- Gives a profile rail a straight, flat seat on a welded bed beam, over 2,000 mm of its length.
- The beam is a 160 mm wide tube with an 8 mm wall. The rail runs over its middle.
- Datum: the rail's axis, y outward. The rail's foot is 34 mm wide, with upright flanks 7 mm high. It is held by M8 screws every 80 mm, the first 40 mm from the end.
- Clamps push the rail outward against a stop. They are 40 x 20 x 6 mm, centred at y = -27. Their M6 threads lie at y = -26.5, every 200 mm, the first 40 mm from one end.
- Rail blocks pass 7.5 mm above the seat, out to y = ±35.
- Cover stays stand on the beam from y = 44 outward. At the beam's end, its flange rises from y = 41 outward, with a 3 mm radius at the foot.
- Switch brackets and earth lugs stand on the beam in places, from y = -46 inward.
- One block presses with up to 8 kN.
- Welding distorts the beam.
- Yearly need: 180.

The tube's wall is too thin to mill flat or to hold the rail's threads, so a bar goes between. It is S355 flat bar, welded to the beam and stress-relieved with it. Only then is it milled, drilled and tapped, so that the seat comes out straight even where welding has lifted the bar by up to 2 mm. There 18 mm of steel is left under the seat, just enough for the holes, and the shoulder stands 7 mm high, just under the blocks. A beam that has bowed further is straightened before it is milled.

The seat is 20 mm thick. An M8 thread 12 mm deep needs a drilled hole of about 18 mm with its point, which stays inside the bar. There are 25 of these, and ten M6 threads for the clamps.

A shoulder at y = 17 stops the rail sideways. It rises 5 mm, within the rail's 7 mm upright flank, and the blocks clear it by 2.5 mm.

The bar runs from y = -44 to 36. The inner side leaves 7 mm beyond the clamps and ends 2 mm from the switch brackets, so no weld may lie beside a bracket or an earth lug. The outer side backs the shoulder with 19 mm of steel, stays 8 mm from the stays and clears the flange. Under one block, 8 kN on 80 x 34 mm is only 3 MPa, so straightness sets the form, not strength.

The part in build123d (millimetres):

```python
"""Rail pad long."""

from build123d import *

SIDES = NEAR, FAR = -1, 1
PITCH = {4: 0.7, 6: 1, 8: 1.25, 10: 1.5, 12: 1.75, 16: 2, 20: 2.5}
TAP_DRILL = {4: 3.3, 6: 5, 8: 6.8, 10: 8.5, 12: 10.2, 16: 14, 20: 17.5}
MODULES = {"A": (0, 4000, 915), "B": (4000, 3680, 840)}  # start, length, leg pitch
BED = sum(m[1] for m in MODULES.values())
BEAM_Y = 435
RAIL_W = 34
RAIL_PITCH = 80
RAIL_JOINTS = {FAR: 3920, NEAR: 3760}
PAD_LONG, PAD_SHORT = 2000, 1680  # two pads a beam
PAD_T, SEAT_T, PAD_OUT, PAD_IN, RACK_PAD_IN = 25, 20, 36, -44, -74  # y from the rail's axis
PAD_THREAD = 12
PAD_REAM = 14
CLAMP_Y = -RAIL_W / 2 - 10
CLAMP_PITCH = 200
CLAMP_XS = {side: range(joint % CLAMP_PITCH, BED, CLAMP_PITCH) for side, joint in RAIL_JOINTS.items()}  # one bridges each rail joint
CLAMP_DRAW = 0.5
RACK_X, RACK_LONG, RACK_SHORT, RACK_COUNT = 85, 1000, 500, 7  # racks lie only on the other beam's pads, not on this one
RACK_BACK = 26
RACK_HOLE = 17
RACK_PITCH = 125
RACK_PIN = 35
PITCH_Y = 356
RACKS = [(RACK_X + RACK_LONG * i, RACK_LONG if i < RACK_COUNT else RACK_SHORT) for i in range(RACK_COUNT + 1)]
RACK_SCREWS = [x + RACK_PITCH * (i + 0.5) for x, length in RACKS for i in range(length // RACK_PITCH)]
RACK_DOWELS = [x + d for x, length in RACKS for d in (RACK_PIN, length - RACK_PIN)]


class Bore(BasePartObject):
    """A stepped hole that runs down from its place: (diameter, depth), ...; point is the height of the drill's cone over its diameter."""

    def __init__(self, *steps, point=0, mode=Mode.SUBTRACT):
        rim, top = [(0, 0)], 0
        for d, depth in steps:
            rim, top = rim + [(d / 2, -top), (d / 2, -depth)], depth
        rim.append((0, -top - point * steps[-1][0]))
        super().__init__(Solid.revolve(Face(Wire.make_polygon([(r, 0, z) for r, z in rim])), 360, Axis.Z), mode=mode)


class Tapped(Bore):
    """A blind metric thread, drilled three pitches deeper."""

    def __init__(self, size, depth):
        super().__init__((size, depth), (TAP_DRILL[size], depth + 3 * PITCH[size]), point=0.3)


class Slab(Box):
    """A box between limits."""

    def __init__(self, xs, ys, zs, mode=Mode.ADD):
        low, size = [min(v) for v in (xs, ys, zs)], [max(v) - min(v) for v in (xs, ys, zs)]
        BasePartObject.__init__(self, Solid.make_box(*size, Plane(tuple(low))), mode=mode)


def pitched(length, pitch):
    """Holes at a pitch, half a pitch from the start."""
    return [pitch * (i + 0.5) for i in range(int(length / pitch))]


def pad_seats(with_rack):
    """The y limits of each milled seat; the shoulder stands at the second."""
    return [(RACK_PAD_IN, PITCH_Y + RACK_BACK - BEAM_Y)] * with_rack + [(PAD_IN, RAIL_W / 2)]


def pad_holes(length, with_rack):
    """About the pad's middle: M8 for rail and rack, M6 for the clamps, the rack's dowels."""
    start, y = (BED - length if length == PAD_SHORT else PAD_LONG), PITCH_Y + RACK_HOLE - BEAM_Y
    under_rack = lambda xs: [(x - start - length / 2, y) for x in xs if start < x < start + length] * with_rack
    screws = [(x - length / 2, 0) for x in pitched(length, RAIL_PITCH)] + under_rack(RACK_SCREWS)
    side = FAR if with_rack else NEAR
    clamps = sorted((side * (x - start - length / 2), CLAMP_Y + CLAMP_DRAW) for x in CLAMP_XS[side] if start < x < start + length)
    return screws, clamps, under_rack(RACK_DOWELS)


length = PAD_LONG
with_rack = False

screws, clamps, dowels = pad_holes(length, with_rack)
xs, seats = (-length / 2, length / 2), pad_seats(with_rack)
with BuildPart() as pad:
    Slab(xs, (seats[0][0], PAD_OUT), (0, PAD_T))
    for ys in seats:
        Slab(xs, ys, (SEAT_T, PAD_T), mode=Mode.SUBTRACT)
    for size, places in ((8, screws), (6, clamps)):
        with Locations(*[(x, y, SEAT_T) for x, y in places]):
            Tapped(size, PAD_THREAD)
    if dowels:
        with Locations(*[(x, y, SEAT_T) for x, y in dowels]):
            Bore((8, PAD_REAM), point=0.3)

result = pad.part
```
